The lower right corner of our loader's ram is cut off at 45 degrees, and this member closes it. Start from its upper outer corner. There it meets an upright tube, 80 mm wide and 120 deep. It slopes down and inward and ends on a level plane 310 mm lower, closed by a flat plate.

A conduit leaves the ram here, square to the slope, 180 mm down from the corner and central in the depth. Its gland has an M32 x 1.5 thread 10 mm long. Vacuum, air and bus lines run straight through to it from inside the ram, where a rubber grommet wants a 35 mm hole. One M4 cover screw enters the front, 400 mm down and 20 mm in from the outer face. Side load is up to 0.7 kN. We build 30 a year.

Matching the upright means 80 x 120 mm S235 tube. A 4 mm wall suits the threads as well as the load. Two saw cuts shape it: 22.5 degrees at the top, half the turn, and 45 degrees at the bottom, which comes out level. The outer face measures 310 x √2 = 438 mm.

The lines cross the tube, so both broad faces are pierced on one axis, 180 mm down. The outer hole is tapped M32 x 1.5 for the gland, and the inner one is a plain 35 mm for the grommet. The gland gets under three turns in the wall. That will do for a light conduit, but it must not be used as a handhold.

At the pierced section, 0.7 kN over the full length gives only about 10 MPa, so no doubler is needed. The cover's hole is tapped M4.

The model, in FreeCAD:

```python
"""Diagonal, drawn upright: z runs along the slope, the outer face looks to +x and the front to -y. The upper outer corner is at x = HALF_TUBE, z = 0."""

import math
import FreeCAD as App
import Part
from FreeCAD import Vector

RIGHT = Vector(1, 0, 0)
LEFT = Vector(-1, 0, 0)
BACK = Vector(0, 1, 0)


def tan(degrees):
    return math.tan(math.radians(degrees))


END_CAP = 5
RAM_TUBE = (80, 120, 4)
RAM_CUT = 315  # the corner that is cut off at 45 degrees
COVER_EDGE = 20
DIAGONAL_SCREW, GLAND_ALONG = 400, 180  # from the diagonal's upper corner
CONDUIT_THREAD = 32
RAM_GROMMET = (40, 35, 27)


def rounded_bar(width, height, radius, bottom, top):
    bar = Part.makeBox(width, height, top - bottom, Vector(-width / 2, -height / 2, bottom))
    return bar.makeFillet(radius, [e for e in bar.Edges if e.BoundBox.ZLength > 1])


def tube(width, height, wall, bottom, top):
    """Cold-formed hollow section, EN 10219."""
    outside = rounded_bar(width, height, 2 * wall, bottom, top)
    inside = rounded_bar(width - 2 * wall, height - 2 * wall, wall, bottom, top)
    return outside.cut(inside)


HALF_TUBE = RAM_TUBE[0] / 2
KNEE_MITRE = 22.5
DIAGONAL_L = (RAM_CUT - END_CAP) * math.sqrt(2)

# the side view between the two mitres, wider than the tube
reach = 2 * HALF_TUBE
side = Part.makePolygon([
    Vector(x, -RAM_TUBE[1], z)
    for x, z in (
        (-reach, (-reach - HALF_TUBE) * tan(KNEE_MITRE)),
        (reach, (reach - HALF_TUBE) * tan(KNEE_MITRE)),
        (reach, -DIAGONAL_L + reach - HALF_TUBE),
        (-reach, -DIAGONAL_L - reach - HALF_TUBE),
        (-reach, (-reach - HALF_TUBE) * tan(KNEE_MITRE)),
    )
])
between_mitres = Part.Face(side).extrude(Vector(0, 2 * RAM_TUBE[1], 0))

part = tube(*RAM_TUBE, -DIAGONAL_L - 2 * RAM_TUBE[0], RAM_TUBE[0]).common(between_mitres)

depth = 2 * RAM_TUBE[2]
part = part.cut(Part.makeCylinder(
    4 / 2, depth, Vector(HALF_TUBE - COVER_EDGE, -RAM_TUBE[1] / 2, -DIAGONAL_SCREW), BACK))
part = part.cut(Part.makeCylinder(
    CONDUIT_THREAD / 2, depth, Vector(HALF_TUBE, 0, -GLAND_ALONG), LEFT))
part = part.cut(Part.makeCylinder(
    RAM_GROMMET[1] / 2, depth, Vector(-HALF_TUBE, 0, -GLAND_ALONG), RIGHT))

result = part
Part.show(result)
```
